Design the spring that turns a chain tensioner's arm against the chain. All positions are from the pivot's axis, seen from the front, with the spring behind the arm.

- The chain pushes the arm clockwise through 20 degrees; the spring pushes back.
- Torque on the arm: at least 1,850 N mm at the slackest chain, at most 3,500 at the tightest.
- Arm: flat steel, 24 mm wide and 4 mm thick, with plain edges free from 30 to 110 mm out.
- A 21 mm boss surrounds the axis. From the arm's back to the lug there is 17.0 to 17.4 mm.
- The only support on the vehicle is a rounded swing arm, 65 mm across, with its middle 62 mm out. It lies about 135 degrees anticlockwise from the arm at the slackest chain and 155 at the tightest. It can't be drilled.
- Fitted by hand; rain and salt.
- 20,000 a year.

A torsion coil round the boss needs no anchor but the swing arm. It is 3 mm spring steel wire, 3.95 turns of 35 mm mean diameter, about 29 N mm a degree with its legs.

Unloaded, its legs suit a swing arm about 65 degrees from the arm. Fitting winds it by 70 degrees to 2,030 N mm, and the tightest chain by 90 to 2,610. The wire then reaches about 1,050 MPa. The coil is left-handed, so the chain winds it tighter.

At 3.4 mm pitch it is 16.4 mm long, and 17.3 mm fully wound. In 17.0 mm its gaps must close a little. Its bore shrinks to 29.9 mm, clear of the boss.

The short leg crosses the arm's back and hooks round its edge. The long leg ends in a bow of 33.5 mm inside radius that cradles the swing arm.

A CNC wire former makes it; it is stress relieved, zinc plated and baked.

CAD program (FreeCAD, mm):

```python
"""Spring."""

from math import cos, radians, sin
import FreeCAD as App
import Part
from FreeCAD import Vector

WIRE_D = 3
COIL_R = 17.5  # radii are to the middle of the wire
COIL_PITCH = 3.4  # 0.4 between the turns of a close-wound coil
COIL_ANGLE = 1422
BEND_R = 4.5
KINK_LEG = 9
KINK_ANGLE = 38
BOW_LEG = 24.5
BOW_R = 35
BOW_ANGLE = 103
BOW_END = 25
HOOK_LEG = 51
CORNER_ANGLE = 94
HOOK_REACH = 6
HOOK_R = 6
HOOK_ANGLE = 145
HOOK_END = 9
WIRE_CHAMFER = 0.3  # takes the burr off both tips

UP = Vector(0, 0, 1)


def end_point(edge):
    """The point where an edge ends."""
    return edge.valueAt(edge.LastParameter)


def end_tangent(edge):
    """The direction in which an edge ends."""
    return edge.tangentAt(edge.LastParameter)


def straight(start, direction, length):
    """A straight piece of the path."""
    return Part.makeLine(start, start + direction * length)


def arc(before, radius, angle, side=None):
    """An arc that goes on from an edge and turns to the given side, or else to the right."""
    start, tangent = end_point(before), end_tangent(before)
    side = side or tangent.cross(UP)
    a = radians(angle)
    middle = start + (tangent * sin(a / 2) + side * (1 - cos(a / 2))) * radius
    end = start + (tangent * sin(a) + side * (1 - cos(a))) * radius
    return Part.Arc(start, middle, end).toShape()


def spring_path():
    """The middle of the wire: the bow from the foot of the coil, then the coil and its hooked leg.

    Also gives the outline of the wire at the tip of the hook.
    """
    foot = straight(Vector(COIL_R, 0, 0), Vector(0, 1, 0), KINK_LEG)
    kink = arc(foot, BEND_R, KINK_ANGLE)
    bow_leg = straight(end_point(kink), end_tangent(kink), BOW_LEG)
    bow = arc(bow_leg, BOW_R, BOW_ANGLE)
    bow_end = straight(end_point(bow), end_tangent(bow), BOW_END)

    # cone angle 0, left-handed
    coil = Part.makeHelix(
        COIL_PITCH, COIL_PITCH * COIL_ANGLE / 360, COIL_R, 0, True
    ).Edges[0]

    heading = radians(-90 - COIL_ANGLE)
    hook_leg = straight(end_point(coil), Vector(cos(heading), sin(heading), 0), HOOK_LEG)
    corner = arc(hook_leg, BEND_R, CORNER_ANGLE)
    reach = straight(end_point(corner), end_tangent(corner), HOOK_REACH)
    hook = arc(reach, HOOK_R, HOOK_ANGLE, side=UP)
    hook_end = straight(end_point(hook), end_tangent(hook), HOOK_END)

    path = Part.Wire(
        [foot, kink, bow_leg, bow, bow_end, coil, hook_leg, corner, reach, hook, hook_end]
    )
    tip = Part.Wire(
        Part.makeCircle(WIRE_D / 2, end_point(hook_end), end_tangent(hook_end) * -1)
    )
    return path, tip


path, tip = spring_path()
spring = path.makePipeShell([tip], True, False, 0)
tip_edges = [
    edge for face in spring.Faces if isinstance(face.Surface, Part.Plane) for edge in face.Edges
]
spring = spring.makeChamfer(WIRE_CHAMFER, tip_edges)

result = spring
Part.show(result)
```
